- A hydraulic cylinder hangs between two ribs on a pair of these, one on each side. Each holds a bush in which a fixed pin turns.
- Datum: a flat on the barrel, 50 mm wide, beyond which the surface falls away at 65 mm radius from the cylinder's axis. The barrel is S355, and the joint is permanent.
- The rib's face stands 38 mm above the flat. The boss swings beside it without touching.
- Bush: 50 mm outside, pressed in, 35 mm long, flush with the boss's outer end.
- Load: 76 kN along the cylinder at the bush's middle, 100,000 times or more.
- Both bushes must lie in line, so their seats are finished on the cylinder.
- 600 a year.

The load bends the boss off the barrel, so the joint at its foot matters most. The boss is a turned ring of S355, 74 mm across with a 12 mm wall once it is bored out, and welds to the barrel without a change of steel.

Its foot has a 10 mm bevel, so the weld reaches through nearly the whole wall. That brings the foot down to 54 mm, close to the width of the flat, and the weld fills the small gap beyond it.

The load acts 19.5 mm above the flat: 76 kN × 19.5 mm on a ring of 74 by 51 mm gives 48 MPa of bending. The weld's toe sees more.

At 37 mm long the boss leaves 1 mm to the rib. The finished 50 mm bore takes the bush over 35 mm. The last 2 mm open to 51 mm, so the boring tool can run out before it meets the barrel.

The loose boss has a bore of only 47 mm. One already at 50 mm would leave nothing to bore in line once the boss is welded on; 47 mm leaves 1.5 mm a side, and is opened to 50 mm on the cylinder.

The part in OpenSCAD (millimetres):

```openscad
// Trunnion boss. Its outer end lies at z = 0, and its foot, on the barrel's flat, at z = -37.

$fn = 96;

EDGE = 1;
WEB_T = 30;
LINK_T = 40;
EYE_W = 50;
FORK_PLAY = 1;
LEVER_Y = EYE_W / 2 + FORK_PLAY;
LINK_Y = LEVER_Y + WEB_T + FORK_PLAY + LINK_T / 2;
RIB_Y = LINK_Y + LINK_T / 2 + FORK_PLAY;
BUSH_D = 50;
BORE_STOCK = 1.5;  // left on each side, to bore both seats in line on the cylinder
TRUNNION_BUSH = 35;
BUSH_BOSS = 74;
BOSS_BEVEL = 10;
COLLAR_FLATS = 120;
TRUNNION_L = RIB_Y - FORK_PLAY - COLLAR_FLATS / 2;
eps = 0.01;

module boss() {
    difference() {
        rotate_extrude()
            polygon([
                [0, -TRUNNION_L],
                [BUSH_BOSS / 2 - BOSS_BEVEL, -TRUNNION_L],  // for a weld through the whole wall
                [BUSH_BOSS / 2, -TRUNNION_L + BOSS_BEVEL],
                [BUSH_BOSS / 2, -EDGE],
                [BUSH_BOSS / 2 - EDGE, 0],
                [0, 0]
            ]);

        translate([0, 0, -TRUNNION_L - eps])
            cylinder(d = BUSH_D - 2 * BORE_STOCK, h = TRUNNION_L + 2 * eps);

        // run-out for the boring tool
        translate([0, 0, -TRUNNION_L - eps])
            cylinder(d = BUSH_D + EDGE, h = TRUNNION_L - TRUNNION_BUSH + eps);
    }
}

boss();
```
